- Frame of a tilting drive head: it holds a rotating hub's bearings and clamps the head to a fixed level shaft.
- Datum: the turning axis, midway between the bearings; plus is toward the flask.
- Bearings: two, 55 mm outside, 10 mm wide, centred at ±25. Outer rings must slide in.
- Neck: 54.96 mm spigot entering from the minus end as far as −31.5, shoulder at −44, held by three radial M5 screws at −37.
- Plate on the plus face at +30: three M4 on radius 33, one straight up.
- Shaft: 20 mm, at right angles to the axis, at −17 and 11 mm above it. It comes from the rear and ends 52 mm behind the axis.
- Clamp screw: M8, vertical, 73 mm behind the axis, 12 mm to the plus side of the shaft's centre. It passes through a notch in the shaft, 8.6 mm wide, and so keeps the head on and limits its tilt to 45°.
- Keep clear: 40 mm motor, 27 mm below and 70 mm behind the axis, from −40 to +30.
- Holding torque needed: 3 N m, with 3 N m on the clamp screw.
- 3,000 a year.

Barrel, shaft boss and clamp ears in one piece suit a gravity die casting in A356, with the accurate bores machined afterwards. The die parts in the plane of the shaft, so the barrel drafts 2° both ways and a side core hollows the boss.

One straight 55.02 mm bore takes both bearings and the neck, which keeps them in line. The barrel wall is still about 5.8 mm at the thinner end.

The shaft bore runs from 48 to 132 mm behind the axis, so 80 mm of shaft is held. A 3 mm slit opens the boss, and a 3 mm cross slit separates the jaws from the barrel. Without the cross slit, the screw would have to bend the barrel too.

3 N m on M8 gives about 3,000 / (0.2 × 8) = 1,875 N. Friction then holds 2 × 0.15 × 1,875 × 10 = 5.6 N m, before any leverage of the jaws. The ears pass the motor by about 1 mm.

CAD program (build123d, mm):

```python
"""Carrier. The origin is the brief's datum; z runs along the turning axis toward the flask, x down and y to the rear."""

from functools import cache
from math import cos, hypot, radians, sin, tan
from build123d import *

PIVOT_U = -17
PIVOT_W = 11
SHAFT_D = 20
CLAMP_OFFSET, CLAMP_V, JAW = 12, 73, 15
CLAMP_U = PIVOT_U + CLAMP_OFFSET
CARRIER_LEFT, CARRIER_RIGHT, CARRIER_R, BOSS_R, BOSS_END = -44, 30, 34, 15, 132  # carrier
RIB_R, RIB_ANGLES, NECK_SCREW_Z = 34, (60, 180, 300), -37
BEARING_D = 55
BEARING_SEAT = BEARING_D + 0.02
SEAT_LEAD_IN = 0.5
ALONG_U = Rot(0, 90, 0)
ALONG_V = Rot(-90, 0, 0)


def polar(r, angle):
    return r * cos(radians(angle)), r * sin(radians(angle))


def taper(height, angle):
    return height * tan(radians(angle))


def outline(points, plane=Plane.XY):
    """A face from corners (x, y), rounded corners (x, y, r) and arcs (x, y, via x, via y)."""
    with BuildSketch(plane) as face:
        with BuildLine():
            for a, b in zip(points[-1:] + points, points):
                ThreePointArc(a[:2], b[2:], b[:2]) if len(b) == 4 else Line(a[:2], b[:2])
        make_face()
        for x, y, r in (p for p in points if len(p) == 3):
            fillet(face.vertices().sort_by_distance((x, y, 0))[0], r)
    return face.sketch


def turned(profile, place=Location()):
    """The (r, z) profile revolved about z."""
    with BuildPart() as part:
        revolve(outline(profile, Plane.XZ), Axis.Z)
    return part.part.moved(place)


def solid(profile, place=Location()):
    """The same, closed to the axis at both ends."""
    ends = [(0, p[1]) for p in (profile[-1], profile[0]) if p[0] > 0]
    return turned(profile + ends, place)


def rod(d, z0, z1, place=Location(), draft=0):
    """A cylinder, or a cone that narrows from z0 to z1."""
    return solid([(d / 2, z0), (d / 2 - taper(abs(z1 - z0), draft), z1)], place)


def slab(face, low, high, draft=0, plane=Plane.XY):
    """A flat face extruded from low to high along the plane's normal."""
    with BuildPart() as part:
        with BuildSketch(plane.offset(low)):
            add(face)
        extrude(amount=high - low, taper=draft)
    return part.part


def oblong(w, h, r=0, at=(0, 0)):
    corners = [(at[0] + i * w / 2, at[1] + j * h / 2) for i, j in ((-1, -1), (1, -1), (1, 1), (-1, 1))]
    return outline([(*c, r) if r else c for c in corners])


PIVOT = Pos(-PIVOT_W, 0, PIVOT_U) * ALONG_V  # in the carrier; z runs to the rear
CLAMP = Pos(-PIVOT_W, CLAMP_V, CLAMP_U) * Rot(0, -90, 0)  # z runs up to the clamp screw's head
EAR_END, BORE_END, SLIT_FROM, SLIT_FLOOR, SLIT_W = CLAMP_U + 10, 48, 50, PIVOT_U + 9, 3
RELIEF_V, RELIEF_FLOOR = SLIT_FROM + SLIT_W / 2, PIVOT_U + 1  # a cross slit frees the clamp's jaws from the barrel


def boss_core():
    return rod(16, BOSS_END, 10, PIVOT, 1)


@cache
def carrier_casting(stock=0):
    """Drafted both ways from the plane of the tilt shaft."""
    with BuildSketch() as section:
        Circle(CARRIER_R + 1)
        with PolarLocations(RIB_R, len(RIB_ANGLES), RIB_ANGLES[0]):
            Circle(6.5)
        fillet([v for v in section.vertices() if abs(hypot(v.X, v.Y) - CARRIER_R - 1) < 0.01 and abs(v.Y) > 0.01], 3)
    with BuildPart() as casting:
        for end in (CARRIER_LEFT - stock, CARRIER_RIGHT + stock):
            with BuildPart() as barrel:
                add(slab(section.sketch, PIVOT_U, end))
                draft(barrel.faces().sort_by(Axis.Z)[1:-1], Plane((0, 0, PIVOT_U), z_dir=(0, 0, end)), 2)
        add(rod(2 * BOSS_R, 20, BOSS_END, PIVOT))
        add(slab(oblong(2 * JAW + 4, 24, 4, (-PIVOT_W, CLAMP_V)), PIVOT_U, EAR_END, 2))
        for end in (CARRIER_LEFT - stock, CARRIER_RIGHT + stock):
            add(rod(BEARING_D - 7, PIVOT_U, end, draft=-2), mode=Mode.SUBTRACT)
        add(boss_core(), mode=Mode.SUBTRACT)
    return casting.part


with BuildPart() as carrier:
    add(carrier_casting())
    add(solid([(BEARING_SEAT / 2, CARRIER_LEFT), (BEARING_SEAT / 2, CARRIER_RIGHT - SEAT_LEAD_IN), (BEARING_SEAT / 2 + SEAT_LEAD_IN, CARRIER_RIGHT)]), mode=Mode.SUBTRACT)
    add(rod(SHAFT_D, BORE_END, BOSS_END, PIVOT), mode=Mode.SUBTRACT)
    add(slab(oblong(SLIT_W, 100, SLIT_W / 2 - 0.01, (-PIVOT_W, SLIT_FROM + 50)), SLIT_FLOOR, EAR_END + 1), mode=Mode.SUBTRACT)
    add(slab(oblong(2 * BOSS_R + 2, SLIT_W, at=(-PIVOT_W, RELIEF_V)), RELIEF_FLOOR, EAR_END), mode=Mode.SUBTRACT)
    add(solid([(4, -JAW - 3), (4, 0), (4.5, 0), (4.5, JAW), (8, JAW), (8, JAW + 3)], CLAMP), mode=Mode.SUBTRACT)
    for angle in RIB_ANGLES:
        add(rod(4, CARRIER_RIGHT - 10, CARRIER_RIGHT, Pos(polar(RIB_R - 1, angle))), mode=Mode.SUBTRACT)
        add(rod(5, 20, 45, Rot(0, 0, angle) * Pos(0, 0, NECK_SCREW_Z) * ALONG_U), mode=Mode.SUBTRACT)

result = carrier.part
```
